A removable cover closes the front of an underwater gear case, presses on its O-ring and stops the parts inside from wandering forward. Forward from the joint, and outboard from the propeller shaft, it meets the shaft's 4 mm end at 12 mm with a wheel 16.4 mm across whose face is at 11.1; at 11.9 mm outboard an idler, whose 10.2 mm pinion has its face at 11.5 and whose wheel, as wide as the first, has its face at 6.2, on a 2 mm pin that ends at 14; and at 23.8 mm outboard a motor shaft that ends at 7.5, with a 10.2 mm pinion whose face is at 6.7. The housing's flange is an oval of 14 mm radius about shaft and motor, with the O-ring's groove from 10.9 to 12.9 mm radius and 2.9 mm screws at 11.9 mm outboard, 16.2 mm above and below, a fork on the boat grips the joint up to 3.15 mm ahead of it, the propeller pushes the shaft forward with about 0.4 N, and the boat's builder needs 40,000 a year for chlorinated pools.

The cover is a drafted ASA cup, 16 mm deep, with 2 mm sides and a 1.8 mm end wall. That leaves about 1 mm round the wheels. Its flange matches the housing's and is 3 mm thick, so it enters the fork with 0.15 mm to spare. Two ears carry the screws. Two notches in the rim are for prying the cover off, each 6 mm wide, 1 mm in from the rim and 1.2 mm deep. They open at the joint, where a blade can bear on the housing and push the cover forward; notches that opened at the front and stopped 1.2 mm short of the joint would give it nothing to push against. They end 0.1 mm outside the O-ring's groove, so the ring still meets a whole face.

Three posts on the end wall do the locating. The one on the shaft's axis has a shallow cup whose floor lies 0.2 mm ahead of the shaft's end and takes the thrust; its rim keeps the wheel from sliding off. The middle post holds the free end of the idler's pin in a 2.1 mm hole, so the pin is carried at both ends, and it leaves the idler 0.4 mm of play on its side. The third ends 8.3 mm from the joint, 0.8 mm ahead of the motor's shaft, and keeps a loose pinion in mesh.

All posts point along the pull, so the mould needs no slides.

CAD program (FreeCAD, mm):

```python
"""Gear cover. z runs aft from its front, with the joint at z = 16, and x outboard from the propeller shaft."""

import math
import FreeCAD as App
import Part
from FreeCAD import Vector

THIN = 2
DRAFT = 1
RIB_DRAFT = 0.7
CLEAR = 3.3
MODULE = 0.7
PINION_TEETH = 12
WHEEL_TEETH = 22
IDLER_X = MODULE * (PINION_TEETH + WHEEL_TEETH) / 2
MOTOR_X = 2 * IDLER_X
CASE_X, CASE_HALF, CASE_R, CASE_L = (-11.2, 31.4), 11.5, 8, 16
FLANGE_R, FLANGE_T, CASE_SCREW_Y, PRY_NOTCH = 14, 3, 16.2, (6, 1)  # the cover's flange and its two ears
MOTOR_OUT = 9.5
MOTOR_FACE = CASE_L + THIN
SHAFT_D = 4
SHAFT_Z = (4, 87)
IDLER_PIN_D = 2
SLOW_MESH = (4.5, 9.3)
END_PLAY = 0.4


def slope(degrees):
    return math.tan(math.radians(degrees))


def rounded(x0, x1, y0, y1, r, z):
    """A rectangle with round corners; r of half its width makes a slot."""
    centres = [(x1 - r, y0 + r), (x1 - r, y1 - r), (x0 + r, y1 - r), (x0 + r, y0 + r)]

    def on(c, a):
        return Vector(c[0] + r * math.cos(math.radians(a)), c[1] + r * math.sin(math.radians(a)), z)

    arcs = [[on(c, 90 * k + a) for a in (-90, -45, 0)] for k, c in enumerate(centres)]
    edges = []
    for a, b in zip(arcs, arcs[1:] + arcs[:1]):
        edges.append(Part.Arc(*a).toShape())
        if a[-1].distanceToPoint(b[0]) > 1e-6:
            edges.append(Part.LineSegment(a[-1], b[0]).toShape())
    return Part.Wire(edges)


def prism(outline, start, end, draft, inset=0.0):
    """The outline drawn from start to end, narrowing by the draft."""
    x0, x1, y0, y1, r = outline
    wires = []
    for z in (start, end):
        i = inset + abs(z - start) * slope(draft)
        wires.append(rounded(x0 + i, x1 - i, y0 + i, y1 - i, r - i, z))
    return Part.makeLoft(wires, True, True)


def rod(x, y, start, end, d, draft=0.0):
    """A round post, d across at start, narrowing by the draft."""
    base, axis = Vector(x, y, start), Vector(0, 0, end - start)
    high = abs(end - start)
    if draft:
        return Part.makeCone(d / 2, d / 2 - high * slope(draft), high, base, axis)
    return Part.makeCylinder(d / 2, high, base, axis)


def case_outline():
    return (*CASE_X, -CASE_HALF, CASE_HALF, CASE_R)


def pod_outline(r):
    """An oval about the shaft and the motor."""
    return (-r, MOTOR_X + r, -r, r, r)


def case_screws():
    return [(IDLER_X, y) for y in (-CASE_SCREW_Y, CASE_SCREW_Y)]


def case_flange(start, end):
    """The cover's flange, with an ear for each screw."""
    ears = (IDLER_X - 4, IDLER_X + 4, -CASE_SCREW_Y - 4, CASE_SCREW_Y + 4, 4)
    return prism(pod_outline(FLANGE_R), start, end, DRAFT).fuse(prism(ears, start, end, DRAFT)).removeSplitter()


width, deep = PRY_NOTCH
part = prism(case_outline(), CASE_L, 0, RIB_DRAFT)
part = part.makeFillet(1.5, [e for e in part.Edges if e.CenterOfMass.z < 0.01])
part = part.fuse(case_flange(CASE_L, CASE_L - FLANGE_T)).removeSplitter()
part = part.cut(prism(case_outline(), CASE_L, 1.8, RIB_DRAFT, THIN))

idler_post = rod(IDLER_X, 0, SLOW_MESH[0] - END_PLAY, 1, 5, -DRAFT)
shaft_post = rod(0, 0, SLOW_MESH[0], 1, 8, -DRAFT).cut(rod(0, 0, SLOW_MESH[0], SHAFT_Z[0] - 0.2, SHAFT_D + 1, DRAFT))  # takes the thrust and keeps the wheel on its shaft
motor_post = rod(MOTOR_X, 0, MOTOR_FACE - MOTOR_OUT - 2 * END_PLAY, 1, 3, -DRAFT)  # and the pinion on its own
part = part.fuse([idler_post, shaft_post, motor_post]).removeSplitter()

cuts = [rod(IDLER_X, 0, 1.6, SLOW_MESH[0], IDLER_PIN_D + 0.1)]
cuts += [rod(x, y, CASE_L - FLANGE_T, CASE_L, CLEAR) for x, y in case_screws()]
# the pry notches open at the joint, outside the O-ring's groove
cuts += [Part.makeBox(width, 2 * deep, 1.2, Vector(-width / 2, y - deep, CASE_L - 1.2)) for y in (-FLANGE_R, FLANGE_R)]

result = part.cut(cuts)
Part.show(result)
```
